It closes a round drawing toy and carries its face, keys, card reader and speaker. z is up from the table, x left, y back.

- Lower half: 102 mm across at z 61.5, with a lip 1.6 high and 49.8 in radius, and a nose in front up to z 71.3, 38 to 14 wide. Screws come up from z 77, at (±20, -30.5) and (±20, 37).
- Arms: they move in a window at each side, y -22.5 to 34 and z 46.5 to 63.4, whose top 1.9 mm lies in this part.
- Keys: one 24.6 x 23.6 at (0, -1.2), two of 9 mm at (±20.8, -1.2). Board top: z 101.5, screws at (±16.5, 9) and (±16.5, -11.4).
- Card: 50 x 0.5, at y 18.2. Its chute's screws: (±30.8, 18.2), z 94.
- Speaker: 28 mm, at the back, z 75.5.
- Goggle pins, 3 mm: x ±20 at z 70, x ±10 at z 83.
- Ear cup pins, 3 mm: y 1.5 and 11.5, z 71.

Children will drop it. Yearly need: 100,000.

A dome with this many fixing points calls for one ABS moulding, 2.2 mm thick, with its crown at z 115. It opens downward, so one core forms the inside with all its bosses. Those for the case screws run down from the crown to z 77 and are ribbed to the wall.

Slides from the sides pierce what the core can't reach: the 3.2 mm pin holes, the notch at the nose and the grille. The grille has 61 holes of 1.4 mm, and two grooved rails place the speaker behind it. Their grooves are open below, so the speaker is glued in.

The key openings leave 0.2 mm all round. The card slot is 54 mm long at the surface, so a child finds it easily, and narrows to 50.8 mm to hold the card upright.

At the joint a step leaves 0.15 mm around the lower half's lip. Small forks under the crown hold the leads away from the case screws.

CAD program (CadQuery, mm):

```python
"""Helmet."""

import math
import cadquery as cq

DRAFT, LONG_DRAFT = 1, 0.6
RIB = 1.3
PLAY = 0.2  # clearance of moulded fits, on diameter
CASE_SCREW = (2.6, 8, 4.9, 2.16, 2.0, 2.9)
BOARD_SCREW = (2.2, 6.5, 4.2, 1.83, 1.7, 2.4)
PILOT = 4
BOSS_D, SMALL_BOSS_D = 5.4, 4.6
HEIGHT, SHELL_R, WALL = 115, 51, 2.2
SEAM_Z, NOSE_Z, NOSE_W = 61.5, 71.3, (38, 14)  # the lower shell rises behind the goggles' nose notch: its top, and its width at the seam and there
LIP_H, LIP_T, LIP_GAP = 1.6, 1, 0.15
DOME = [(SHELL_R, SEAM_Z), (50.4, 73), (48, 86.5), (42.3, 97.5), (32, 106.8), (18, 112.6), (0, HEIGHT)]
SILL_Z, LINTEL_Z, WINDOW_FRONT, WINDOW_REAR, WINDOW_R = 46.5, 63.4, -22.5, 34, 1.5
COLUMNS = [(s * x, y) for x, y in ((20, -30.5), (20, 37)) for s in (1, -1)]  # case screws
COLUMN_Z = 77
TIE_RIB, PILOT_TOPS = 13, (99.5, 99.5, 93, 93)
SPEAKER_Z, SPEAKER_Y, SPEAKER_D, SPEAKER_RIM = 75.5, 44, 28, 2.4
GRILLE_RINGS, GRILLE_PITCH, GRILLE_HOLE = 4, 2.6, 1.4
FORKS = {"reader": (9, -21, 2.8), "buttons": (-9, -21, 2.05), "speaker": (0, 31, 1.7)}
FORK_L, FORK_Z, FORK_LEAD_Z = 4, 91, 96
LENS_FRONT = -53.2
LENS_STUDS = [(s * x, z) for x, z in ((20, 70), (10, 83)) for s in (1, -1)]  # the staking tip passes under and between the case screws' bosses
STUD_D = 3
EAR_Y = 6.5
EAR_WALL = 1.6
EAR_STEPS = [(54.8, 18.3, 3.2), (57.4, 13.7, 1.8), (60, 11, 2)]
EAR_STUDS = [(EAR_Y + s * 5, 71) for s in (1, -1)]
BUTTON_Y = -1.2
BUTTON_GAP = 0.2
BIG_BUTTON, BIG_BUTTON_FULL, SMALL_BUTTON_D, SMALL_BUTTON_X = (24.6, 23.6), 0.8, 9, 20.8
CARD_W = 50
CARD_Y = 18.2
SLOT_L, SLOT_W = 54, 1.6
THROAT_L, THROAT_Z, FLARE_H = CARD_W + 0.8, 105.3, 1.2  # the slot narrows to less than the chute's mouth, and holds the card upright
CHUTE_TOP = 102
CHUTE_EAR_X, CHUTE_EAR_Z, CHUTE_EAR_T = 30.8, 92, 2
BOARD_T = 1.6
BUTTON_BOARD_Z = 99.9
BUTTON_SCREWS = [(s * 16.5, e * 10.2) for s in (1, -1) for e in (1, -1)]


def slope(angle):
    return math.tan(math.radians(angle))


def post(d, root, tip, draft=LONG_DRAFT):
    """A round boss or core pin on the z axis, d across at its tip and wider at its root."""
    length = abs(tip - root)
    return cq.Solid.makeCone(d / 2 + length * slope(draft), d / 2, length, cq.Vector(0, 0, root), cq.Vector(0, 0, tip - root))


def rib(length, width, root, tip, draft=LONG_DRAFT):
    """A drafted block on the z axis, length x width at its tip and larger at its root."""
    more = 2 * abs(tip - root) * slope(draft)
    return (
        cq.Workplane("XY", origin=(0, 0, root))
        .rect(length + more, width + more)
        .workplane(offset=tip - root)
        .rect(length, width)
        .loft(ruled=True)
        .val()
    )


def rod(d, start, end, draft=0.0):
    """A cylinder from one point to another; with draft, it is d across halfway and widens toward its end."""
    start = cq.Vector(*start)
    way = cq.Vector(*end) - start
    more = way.Length / 2 * slope(draft)
    if draft:
        return cq.Solid.makeCone(d / 2 - more, d / 2 + more, way.Length, start, way)
    return cq.Solid.makeCylinder(d / 2, way.Length, start, way)


def pilot(screw, mouth, end):
    """The cored hole for a tapping screw on the z axis: to size at its mouth, and drafted."""
    return post(screw[PILOT] - 2 * abs(end - mouth) * slope(LONG_DRAFT), mouth, end)


def placed(shape, places):
    """Copies of a shape, one at each place."""
    return cq.Workplane("XY").pushPoints(places).eachpoint(lambda loc: shape.moved(loc))


def profile(points, tangents, inset):
    """Points of the shell's section, inset from the outside."""
    curve = cq.Edge.makeSpline([cq.Vector(*p) for p in points], [cq.Vector(*t) for t in tangents])
    section = []
    for k in range(13):
        p, t = curve.positionAt(k / 12), curve.tangentAt(k / 12).normalized()
        section.append((p.x - t.y * inset, p.y + t.x * inset))
    return section


def dome(inset=0.0):
    """The solid form of the helmet."""
    tangents = [(-slope(DRAFT), 1), (-1, 0)]
    points = profile(DOME, tangents, inset)
    points[0], points[-1] = (SHELL_R - inset, SEAM_Z), (0, HEIGHT - inset)
    return (
        cq.Workplane("XZ")
        .spline(points, tangents=tangents)
        .lineTo(0, SEAM_Z)
        .close()
        .revolve(360, (0, 0), (0, 1))
        .rotate((0, 0, 0), (0, 0, 1), 135)
    )


def windows():
    """The two arm windows, widest at the seam."""
    lean = (SEAM_Z - SILL_Z) * slope(DRAFT)
    return (
        cq.Workplane("YZ", origin=(30, 0, 0))
        .polyline([(WINDOW_FRONT, SILL_Z), (WINDOW_REAR, SILL_Z), (WINDOW_REAR + lean, SEAM_Z), (WINDOW_REAR, LINTEL_Z),
                   (WINDOW_FRONT, LINTEL_Z), (WINDOW_FRONT - lean, SEAM_Z)])
        .close()
        .extrude(SHELL_R)
        .edges("|X")
        .filter(lambda e: abs(e.Center().z - SEAM_Z) > 1)
        .fillet(WINDOW_R)
        .mirror("YZ", union=True)
    )


def tie_ribs():
    """Where the ribs stand that tie the screw columns to the wall."""
    return [cq.Location((0, 0, 0), (0, 0, 1), math.degrees(math.atan2(y, x))) * cq.Location((math.hypot(x, y) + TIE_RIB / 2 + 1.5, 0, 0))
            for x, y in COLUMNS]


def nose(grow=0.0):
    """A prism along y on the outline of the lower shell's nose."""
    (wide, narrow), low = (w / 2 + 1.5 * grow for w in NOSE_W), SEAM_Z - 1
    return (
        cq.Workplane("XZ", origin=(0, -40, 0))
        .polyline([(wide, low), (wide, SEAM_Z), (narrow, NOSE_Z + grow), (-narrow, NOSE_Z + grow), (-wide, SEAM_Z), (-wide, low)])
        .close()
        .extrude(SHELL_R - 38)
    )


def grille_holes():
    places = [(0, 0)] + [(ring * GRILLE_PITCH * math.sin(k * math.pi / 3 / ring), ring * GRILLE_PITCH * math.cos(k * math.pi / 3 / ring))
                         for ring in range(1, GRILLE_RINGS + 1) for k in range(6 * ring)]
    return [rod(GRILLE_HOLE, (x, SPEAKER_Y + 0.6, SPEAKER_Z + z), (x, SHELL_R + 2, SPEAKER_Z + z), DRAFT) for x, z in places]


def lens_studs(d):
    return [rod(d, (x, -37.5, z), (x, LENS_FRONT, z)) for x, z in LENS_STUDS]


def ear_studs(d, side=1):
    return [rod(d, (side * 43, y, z), (side * (EAR_STEPS[-1][0] - EAR_WALL / 2), y, z)) for y, z in EAR_STUDS]


def button_forms(grow):
    """Upright prisms on the buttons' outlines, grown all round."""
    bottom, top = HEIGHT - 14, HEIGHT + 3
    a, b = (size / 2 + grow for size in BIG_BUTTON)
    full_a, full_b = BIG_BUTTON_FULL * a, BIG_BUTTON_FULL * b
    plane = cq.Workplane("XY", origin=(0, BUTTON_Y, bottom))
    big = (
        plane
        .bezier([(a, 0), (a, full_b), (full_a, b), (0, b)])
        .bezier([(0, b), (-full_a, b), (-a, full_b), (-a, 0)])
        .bezier([(-a, 0), (-a, -full_b), (-full_a, -b), (0, -b)])
        .bezier([(0, -b), (full_a, -b), (a, -full_b), (a, 0)])
        .close()
        .extrude(top - bottom)
    )
    small = (
        cq.Workplane("XY", origin=(0, BUTTON_Y, bottom))
        .pushPoints([(SMALL_BUTTON_X, 0), (-SMALL_BUTTON_X, 0)])
        .circle(SMALL_BUTTON_D / 2 + grow)
        .extrude(top - bottom)
    )
    return big.union(small)


def card_slot():
    """The slot in the crown: its ends flare from the throat to the surface."""
    throat, mouth, low, high = THROAT_L / 2, SLOT_L / 2, CHUTE_TOP - 1, HEIGHT
    side = [(throat, low), (throat, THROAT_Z), (mouth, THROAT_Z + FLARE_H), (mouth, high)]
    return (
        cq.Workplane("XZ", origin=(0, CARD_Y, 0))
        .polyline(side + [(-x, z) for x, z in reversed(side)])
        .close()
        .extrude(SLOT_W / 2, both=True)
    )


def make_helmet():
    rail_x, rail_z, rim_y = SPEAKER_D / 2, SPEAKER_Z - 7, SPEAKER_Y - SPEAKER_RIM / 2
    chute_bosses = [(s * CHUTE_EAR_X, CARD_Y) for s in (1, -1)]
    button_bosses = [(x, BUTTON_Y + y) for x, y in BUTTON_SCREWS]
    button_seat, chute_seat = BUTTON_BOARD_Z + BOARD_T, CHUTE_EAR_Z + CHUTE_EAR_T
    inside = (
        cq.Workplane("XY")
        .union(placed(post(BOSS_D, HEIGHT, COLUMN_Z), COLUMNS))
        .union(placed(rib(TIE_RIB, 1, 105, COLUMN_Z + 1), tie_ribs()))
        .union(placed(post(SMALL_BOSS_D, HEIGHT, button_seat), button_bosses))
        .union(placed(post(SMALL_BOSS_D, HEIGHT, chute_seat), chute_bosses))
        .union(placed(rib(3, 8, 100, rail_z), [(rail_x, rim_y + 1.3), (-rail_x, rim_y + 1.3)]))
        .cut(placed(rib(SPEAKER_D + 0.1, SPEAKER_RIM + 0.04, rail_z - 1, SPEAKER_Z + 6.6), [(0, rim_y)]))
    )
    for x, y, gap in FORKS.values():
        tines = [(x, y + s * ((gap + RIB) / 2 + (FORK_LEAD_Z - FORK_Z) * slope(DRAFT))) for s in (1, -1)]
        inside = inside.union(placed(rib(FORK_L, RIB, HEIGHT, FORK_Z, DRAFT), tines))
    inside = inside.intersect(dome(WALL / 2))

    studs = lens_studs(STUD_D + PLAY) + ear_studs(STUD_D + PLAY) + ear_studs(STUD_D + PLAY, -1)
    case_pilots = [pilot(CASE_SCREW, COLUMN_Z, top).moved(cq.Location((x, y, 0))) for (x, y), top in zip(COLUMNS, PILOT_TOPS)]
    return (
        dome()
        .cut(dome(WALL))
        .cut(cq.Workplane("XY", origin=(0, 0, SEAM_Z)).cylinder(2 * (LIP_H + LIP_GAP), SHELL_R - WALL + LIP_T + LIP_GAP))
        .cut(windows())
        .cut(nose(LIP_GAP))
        .cut(cq.Compound.makeCompound(studs))
        .union(inside)
        .cut(cq.Compound.makeCompound(case_pilots))
        .cut(placed(pilot(BOARD_SCREW, button_seat, button_seat + 8), button_bosses))
        .cut(placed(pilot(BOARD_SCREW, chute_seat, chute_seat + 7), chute_bosses))
        .cut(button_forms(BUTTON_GAP))
        .cut(card_slot())
        .cut(cq.Compound.makeCompound(grille_holes()))
    )


result = make_helmet()
```
